- Inner half of the folding joint in a drone's arm; it stays with the body.
- Datum: centre of the faces that meet when the arm is open; x outward, z up. The faces are 70 high.
- Inboard: a carbon tube, 60 outside, ending at x = -50. Its roll must be set.
- Outer half: an eye of 13 radius, 45 high over its bushes, on a vertical 12 mm pin at x 0, y 38. It swings 120°. Below the eye a 16 mm sleeve round the pin slides in this half, so that springs can clamp the eye upward.
- Latch: a lever with inside faces at z ±27.2 and y -51, and cheeks that reach in to y -34, hooks a vertical strike pin at x -12, y -42. The strike pin has a 10 mm eccentric body with its axis at y -41.5, turned to adjust and then locked. An 8 mm plunger enters from above at x -26, y -43, down to z 21.5.
- A 6.5 mm switch senses the lever at x -38.
- Cables need a 44 mm way.
- Load: 950 N m, bending the arm upward. Outdoors; 400 a year.

950 N m across faces 70 mm high means at least 13.5 kN of pull along the lower edge, shared by pin and latch. That calls for 7075-T6, milled from solid.

Two lugs reach round the pin, 12.5 mm thick above and 12.3 below, with 0.2 mm of play over the eye. A 6 mm web ties them together behind the eye's room. The upper lug is bored 12 for the pin and the lower one 16 for the sleeve, in line.

The tube is bonded 62 mm deep in a 60.2 bore, and an M5 screw sets its roll. The neck there is only 2.8 mm thick, and a 25° taper leads it into the block.

On the latch side a rib 54 high fits inside the lever. It holds the strike pin in a 10 mm bore, with an M5 grub screw from the end face to lock it. The plunger's hole is blind, 7 deep, which leaves 1.5 mm under its tip. The switch has its own cross bore.

The part in CadQuery (millimetres):

```python
"""Fork. The inner half of the fold hinge: two lugs for the pin, tied by a web, and a rib for the latch."""

import math
import cadquery as cq

GLUE = 0.2  # on the diameter of a bonded tube
LEAD = 0.5  # lead-in chamfer
INNER_D = 60
CABLE_WAY = 44  # bore for the cables
FOLD_PIN_Y = 38
FOLD_PIN_D = 12
HINGE_H, HINGE_BACK, HINGE_SIDE, HINGE_EDGE = 70, 33, 34, 6
FORK_L, FORK_BODY, FORK_NECK_D, FORK_TUBE_END, FORK_TAPER, LUG_R, LUG_GAP, LUG_PLAY = 112, 100, 65.8, 50, 25, 13, 45, 0.2
FORK_POCKET_X, FORK_POCKET_L, FORK_POCKET_H, FORK_POCKET_DEPTH, FORK_WEB_X, FORK_WEB_T = -33, 24, 32, 9, -52, 6
SWING_R = LUG_R + 1.5  # room for the other half's eye
SLEEVE_D = 16
CLOCK_SCREW_X = -74
LATCH_Y = -42
RIB_H = 54
RIB_R = 8
RIB_END = -48
STRIKE_X = -12
PLUNGER_X = -26
PLUNGER_Y = -43
SENSOR_X = -38
STRIKE_D = 10
STRIKE_THROW = 0.5
PLUNGER_PIN = 8
PLUNGER_STROKE = 7
SENSOR_D = 6.5


def bore(plane, at, d, depth):
    """A round cutter that goes into a face, against the normal of the plane."""
    return cq.Workplane(plane, origin=at).circle(d / 2).extrude(-depth)


def span(x, y, z):
    """A box between two values on each axis."""
    size = [b - a for a, b in (x, y, z)]
    return cq.Workplane("XY", origin=(x[0], y[0], z[0])).box(*size, centered=False)


def centred(size, at=0):
    return at - size / 2, at + size / 2


RIB_OUT = LATCH_Y - RIB_R
STRIKE_Y = LATCH_Y + STRIKE_THROW
LUG_FACES = (-LUG_GAP / 2 - LUG_PLAY, LUG_GAP / 2)


def hinge_body(x):
    """The block of a hinge half between two stations, with its edge on the latch side rounded."""
    block = span(x, (-HINGE_BACK, HINGE_SIDE), centred(HINGE_H))
    return block.faces("<Y").edges("|X").fillet(HINGE_EDGE)


def flank_angle(root):
    """Where a lug's straight flank leaves its round end."""
    return math.acos(LUG_R / math.hypot(root, FOLD_PIN_Y - HINGE_SIDE)) - math.atan2(FOLD_PIN_Y - HINGE_SIDE, abs(root))


def hinge_eye(root):
    """A lug: round about the pin, and running out into the block's side at a station."""
    s, low = math.copysign(1, root), FOLD_PIN_Y - LUG_R
    start, middle, end = (
        (s * LUG_R * math.cos(a), FOLD_PIN_Y + LUG_R * math.sin(a))
        for a in (flank_angle(root), math.pi, 1.25 * math.pi)
    )
    return (
        cq.Workplane("XY")
        .moveTo(*start)
        .threePointArc(middle, end)
        .lineTo(-s * LUG_R * math.tan(math.pi / 8), low)
        .lineTo(root, low)
        .lineTo(root, HINGE_SIDE)
        .close()
        .extrude(HINGE_H / 2, both=True)
    )


def fork_cone():
    """The neck, and the taper that blends it into the block."""
    r, flare = FORK_NECK_D / 2, (FORK_BODY + 2 * LUG_R) * math.tan(math.radians(FORK_TAPER))
    return (
        cq.Workplane("XY")
        .polyline([(-FORK_L, 0), (-FORK_L, r), (-FORK_BODY, r), (2 * LUG_R, r + flare), (2 * LUG_R, 0)])
        .close()
        .revolve(360, (0, 0, 0), (1, 0, 0))
    )


def between_lugs(start, end, floor):
    """A pocket between the fork's lugs, with round corners at both ends."""
    return span((start, end), (floor, floor + 3 * LUG_R), LUG_FACES).edges("|Y").fillet(3.2)


web = centred(FORK_WEB_T, FORK_WEB_X)
mouth = (-FORK_L, 0, 0)

piece = (
    hinge_body((-FORK_L, 0))
    .union(hinge_eye(-FORK_BODY))
    .cut(between_lugs(-FORK_L, web[0], HINGE_SIDE))
    .cut(between_lugs(web[1], 2 * LUG_R, HINGE_SIDE))
    .cut(between_lugs(-SWING_R - 2.5, 2 * LUG_R, FOLD_PIN_Y - SWING_R))
    .intersect(fork_cone())
    .union(span((RIB_END, 0), (RIB_OUT, -HINGE_BACK), centred(RIB_H)))
    .cut(bore("ZY", mouth, INNER_D + GLUE, FORK_L - FORK_TUBE_END))
)
piece = piece.faces("<X").edges().chamfer(LEAD)

pocket = (
    cq.Workplane("XZ", origin=(FORK_POCKET_X, HINGE_SIDE, 0))
    .rect(FORK_POCKET_L, FORK_POCKET_H)
    .extrude(FORK_POCKET_DEPTH)
    .edges("|Y")
    .fillet(6)
)
piece = (
    piece.cut(bore("ZY", mouth, CABLE_WAY, FORK_L))
    .cut(pocket)
    .cut(bore("XY", (0, FOLD_PIN_Y, HINGE_H / 2), FOLD_PIN_D, HINGE_H / 2))
    .cut(bore("XY", (0, FOLD_PIN_Y, 0), SLEEVE_D, HINGE_H / 2))
    .cut(bore("XY", (STRIKE_X, STRIKE_Y, RIB_H / 2), STRIKE_D, RIB_H))
    .cut(bore("YZ", (0, STRIKE_Y, 0), 5, -STRIKE_X))
    .cut(bore("XY", (PLUNGER_X, PLUNGER_Y, RIB_H / 2), PLUNGER_PIN + 0.3, PLUNGER_STROKE))
    .cut(bore("XY", (CLOCK_SCREW_X, 0, HINGE_H / 2), 5, HINGE_H / 4))
    .cut(bore("XZ", (SENSOR_X, RIB_OUT, 0), SENSOR_D + 0.1, -RIB_OUT))
)

result = piece
```
